- End piece, on the thumb side, of a prosthetic hand's knuckle block, which is a stack drawn together by a tie rod.
- Datum: middle plane of the index finger's steel strip, s measured outwards; and the block's axle.
- Strip: 3 mm thick, so it reaches s 1.5. Its root is 11 mm high round axle and tie rod, with a crest that rises out of the block. The next piece covers the other half, and only a fine seam may show.
- Axle: Ø5, ends at s 3.5. It must not work its way out.
- Tie rod: M4 end, 11.5 mm ahead of the axle and 14° below, ends at s 5.7. Its thin nut is 7 mm across flats and 2 mm high, tightened from the far end.
- Cap over the nut: spigot Ø12 × 1.2, its disc seated at s 6.
- The block turns in a palm hollow of radius 8.
- 300 a year; sweat and knocks.

Within 5.8 mm of thickness this piece hides half a strip, stops the axle and holds a nut. The depths settle it.

From the inside, a recess 1.3 mm deep swallows the strip's half, with 0.3 mm round its outline. The parting face stands 0.2 mm off the middle plane, which leaves a 0.4 mm seam. The axle's hole is blind and ends 1.2 mm beyond the axle, with 1.3 mm of nylon left as a stop.

From the outside, a 12.35 mm bore takes the cap. Below it a hexagon 7.35 mm across flats and 2.1 mm deep keeps the nut from turning while the other end is tightened. One millimetre of nylon is left between nut and strip, so the nut clamps almost directly on steel.

The outline is 15 mm high with round ends, which clears the palm's hollow by 0.5 mm. The outer edge is rounded 0.8 mm. Powder-printed PA12 gives hexagon, recess and blind hole without tooling. Both bores are 0.35 mm free, as this piece doesn't guide the rods.

The part in build123d (millimetres):

```python
"""Knuckle inner end, in the hand's coordinates: X towards the fingertips, Z out of the back of the hand.
The brief's s is -25.5 - y, so outwards is -Y, and the block's axle lies at x 48, z 18.5."""

import math
from build123d import *

PRESS, SLIDE, LOOSE = 0.05, 0.05, 0.35  # steel pins in nylon: reamed tight, reamed free, and free as printed
KNUCKLE = (48, 18.5)
KNUCKLE_D, KNUCKLE_LENGTH, KNUCKLE_SLOPE, KNUCKLE_WIDTH = 15, 11.5, -14, 63
KNUCKLE_SEAM = 0.4
CAP_SPIGOT = (9.6, 12, 1.2)
AXLE_D = 5
AXLE_ROOM = 60.4
END_BLEND = 0.8
TIE_D = 4
TIE_HOLE = 4.1
TIE_NUT_Y = 28
FINGER_PITCH = 17
FINGERS = {"index": (-1.5 * FINGER_PITCH, -22.5, (22, 16.5, 15.5)), "middle": (-0.5 * FINGER_PITCH, -7.5, (22, 16.5, 15.5)),
           "ring": (0.5 * FINGER_PITCH, 7.5, (20, 16, 14)), "little": (1.5 * FINGER_PITCH, 24, (17.5, 11.5, 10.5))}
FINGER_SLOPES = (-21, -46, -69)
STRIP_T = 3
STRIP_EYE_D = 11
STRIP_UNDER = -1.5
TONGUE_ROOT = 4.2
TONGUE_TIP = (-0.4, 1.4)
TONGUE_SHORT = 2.5


def polar(centre, radius, angle):
    return centre[0] + radius * math.cos(math.radians(angle)), centre[1] + radius * math.sin(math.radians(angle))


def side(y):
    """The side view (X, Z) at y; it is extruded towards -Y."""
    return Plane.XZ.offset(-y)


def on_y(place, y):
    return place[0], y, place[1]


def bar(d, start, end, mode=Mode.ADD):
    way = Vector(end) - Vector(start)
    add(Solid.make_cylinder(d / 2, way.length, Plane(Vector(start), z_dir=way)), mode=mode)


def hole(d, start, end):
    bar(d, start, end, Mode.SUBTRACT)


TIE = polar(KNUCKLE, KNUCKLE_LENGTH, KNUCKLE_SLOPE)


def knuckle_outline():
    with BuildSketch() as outline:
        with Locations(Location(polar(KNUCKLE, KNUCKLE_LENGTH / 2, KNUCKLE_SLOPE), KNUCKLE_SLOPE)):
            SlotCenterToCenter(KNUCKLE_LENGTH, KNUCKLE_D)
    return outline.sketch


FAR = 60


def beside(point, slope, run, rise):
    """The point that lies run along a line of that slope and rise to its left."""
    return polar(polar(point, run, slope), rise, slope + 90)


def on_finger(run, rise):
    return beside(TIE, FINGER_SLOPES[0], run, rise)


def tongue_corners(name, play=0):
    """From under the first bend, round the tongue's tip and back to the crest's end."""
    first, second, _ = FINGERS[name][2]
    bend, reach, (under, over) = on_finger(first, 0), second - TONGUE_SHORT + 2 * play, TONGUE_TIP
    return [on_finger(first - 0.5, STRIP_UNDER - play), beside(bend, FINGER_SLOPES[1], reach, under - play), beside(bend, FINGER_SLOPES[1], reach, over + play),
            on_finger(first - 1.5 + 2.5 * play, TONGUE_ROOT + play)]


def strip_outline(name):
    """The steel strip of a finger in the side view: an eye on axle and tie rod, the crest that shows, and a tongue."""
    crest, tongue = on_finger(FINGERS[name][2][0] - 1.5, 5.6), tongue_corners(name)
    with BuildSketch() as outline:
        with BuildLine():
            Polyline(on_finger(-5.5, 6.8), on_finger(-5.5, 0), on_finger(0, STRIP_UNDER), *tongue, crest)
            ThreePointArc(crest, on_finger(10, 8.2), on_finger(0, 8.8))
            ThreePointArc(on_finger(0, 8.8), on_finger(-3, 8.3), on_finger(-5.5, 6.8))
        make_face()
        fillet(outline.vertices().sort_by_distance((*tongue[0], 0))[0], 5)
        with Locations(Location(polar(KNUCKLE, KNUCKLE_LENGTH / 2, KNUCKLE_SLOPE), KNUCKLE_SLOPE)):
            SlotCenterToCenter(KNUCKLE_LENGTH, STRIP_EYE_D)
    return outline.sketch


def knuckle_slice(inner, outer):
    """The part of the knuckle block between two strips; it closes over the strips of index and middle finger."""
    gap = lambda name: KNUCKLE_SEAM / 2 if name in ("index", "middle") else STRIP_T / 2
    y0 = FINGERS[inner][0] + gap(inner) if inner else -KNUCKLE_WIDTH / 2
    y1 = FINGERS[outer][0] - gap(outer) if outer else KNUCKLE_WIDTH / 2
    with BuildPart() as part:
        extrude(side(y1) * knuckle_outline(), amount=y1 - y0, dir=(0, -1, 0))
        for name in {inner, outer} & {"index", "middle"}:
            extrude(side(FINGERS[name][0]) * offset(strip_outline(name), 0.3, mode=Mode.PRIVATE), amount=STRIP_T / 2, both=True, mode=Mode.SUBTRACT)
        hole(TIE_HOLE if inner and outer else TIE_D + LOOSE, on_y(TIE, -FAR), on_y(TIE, FAR))
        fit = {"middle": -PRESS, "ring": SLIDE}.get(inner, LOOSE)
        hole(AXLE_D + fit, on_y(KNUCKLE, -AXLE_ROOM / 2), on_y(KNUCKLE, AXLE_ROOM / 2))
    return part.part


with BuildPart() as end:
    add(knuckle_slice(None, "index"))
    fillet(end.faces().sort_by(Axis.Y)[0].outer_wire().edges(), END_BLEND)
    with BuildSketch(side(-TIE_NUT_Y)):
        with Locations(TIE):
            RegularPolygon((7 + LOOSE) / 2, 6, major_radius=False)
    extrude(amount=10, mode=Mode.SUBTRACT)
    hole(CAP_SPIGOT[1] + LOOSE, on_y(TIE, CAP_SPIGOT[2] + 0.2 - KNUCKLE_WIDTH / 2), on_y(TIE, -FAR))

result = end.part
```
